We need a hard stop for a steering unit, in case the controls fail. It sits on a turning steel plate and runs in a curved groove in the fixed ring above.

Datum: the plate's upper face, z up.
- Plate: 5 mm thick, with a 6.2 mm through hole at 74 mm from the steering axis. Below it, 12 mm is free.
- Fixed ring: underside at z = 8.5. The groove is 7 mm wide and 3.5 mm deep, on a radius of 74 mm, with half-round ends.

In normal steering nothing may touch. At the end of travel the part meets the groove's end and holds the full steering torque of 80 N m, from either side. It must be replaceable from the plate with spanners. Indoors, some damp. 600 a year.

80 N m at 74 mm is 1,080 N sideways, so this is a short, stiff pin. I turn it in one piece from 42CrMo4 and blacken it against damp.

The nose is 6 mm across, which leaves 0.5 mm on each side in the groove. It reaches 3 mm in and stays 0.5 mm off the groove's floor. The force acts about 2 mm above the nose's root: 1,080 × 2 / 21.2 = 102 MPa.

Below it, a 12 mm body stands 8 mm high, 0.5 mm short of the ring. The force tips it with 10.8 N m about its seat. The shoulder bears out to a radius of 5.5 mm, inside its chamfer, so 2.0 kN of clamping holds that, which an M6 gives easily. So the lower end is an M6 stud, 13.5 mm long: 5 mm through the plate and 8.5 mm for a lock nut. Two flats, 10 mm apart on the body's upper half, hold it while the nut is tightened. To swap the post, part the ring from the plate first: under the ring it can rise only 0.5 mm, and the stud needs 13.5 mm to leave its hole.

The part in build123d (millimetres):

```python
"""Stop post, nose up. Its z = 0 is the stud's lower end, 13.5 mm below the plate's upper face.

The Z_ sizes are heights above the floor, where that face is at 164.
"""

from math import radians, tan
from typing import NamedTuple
from build123d import *

class Turned(NamedTuple):
    """A stepped round piece. Each step is (diameter, station where it ends); the piece's z = 0 is at start."""
    start: float
    outside: list
    inside: list = ()
    edge: float = 0.5  # lead-in chamfer on every outer corner
    taper: tuple = ()  # a seal's lead-in, in place of one such chamfer: side (1 outside, -1 bore), station, diameter there, angle

    @property
    def length(self):
        return self.outside[-1][1] - self.start


Z_PLATE, PLATE_T = 159, 5
Z_DECK = Z_PLATE + PLATE_T
Z_RING = 172.5
TRACK_DEPTH = 3.5
STOP_NOSE = 6
STOP_FLATS = 10
STOP_POST = Turned(Z_PLATE - 8.5, [(6, Z_DECK), (12, Z_RING - 0.5), (STOP_NOSE, Z_RING + TRACK_DEPTH - 0.5)])  # M6 stud, body, nose
Z_STOP_FLATS = Z_DECK + 4
FOOT = (Align.CENTER, Align.CENTER, Align.MIN)


def step_points(piece, side):
    """(radius, z) along the outside (side 1) or the bore (side -1), with the outer corners chamfered."""
    steps = (piece.outside if side > 0 else piece.inside) or [(0, piece.outside[-1][1])]
    points, low = [], 0
    for k, (d, end) in enumerate(steps):
        r, high = d / 2, end - piece.start
        rises = [side * (r - steps[n][0] / 2) if 0 <= n < len(steps) else r for n in (k - 1, k + 1)]
        first, last = [min(piece.edge, rise / 2.5) if r and rise > 0.2 else 0 for rise in rises]
        run = first
        if piece.taper[:2] == (side, piece.start + low):
            first = abs(r - piece.taper[2] / 2)
            run = first / tan(radians(piece.taper[3]))
        points += [(r - side * first, low), (r, low + run)] if first else [(r, low)]
        points += [(r, high - last), (r - side * last, high)] if last else [(r, high)]
        low = high
    return points


def half_section(points):
    with BuildSketch(Plane.XZ) as section:
        with BuildLine():
            Polyline(*points, close=True)
        make_face()
    return section.sketch


def turned_section(piece):
    return half_section(step_points(piece, 1) + step_points(piece, -1)[::-1])


with BuildPart() as post:
    revolve(turned_section(STOP_POST), Axis.Z)
    with Locations(*[(x, 0, Z_STOP_FLATS - STOP_POST.start) for x in (-STOP_FLATS, STOP_FLATS)]):
        Box(STOP_FLATS, STOP_FLATS, STOP_POST.length, align=FOOT, mode=Mode.SUBTRACT)

result = post.part
```
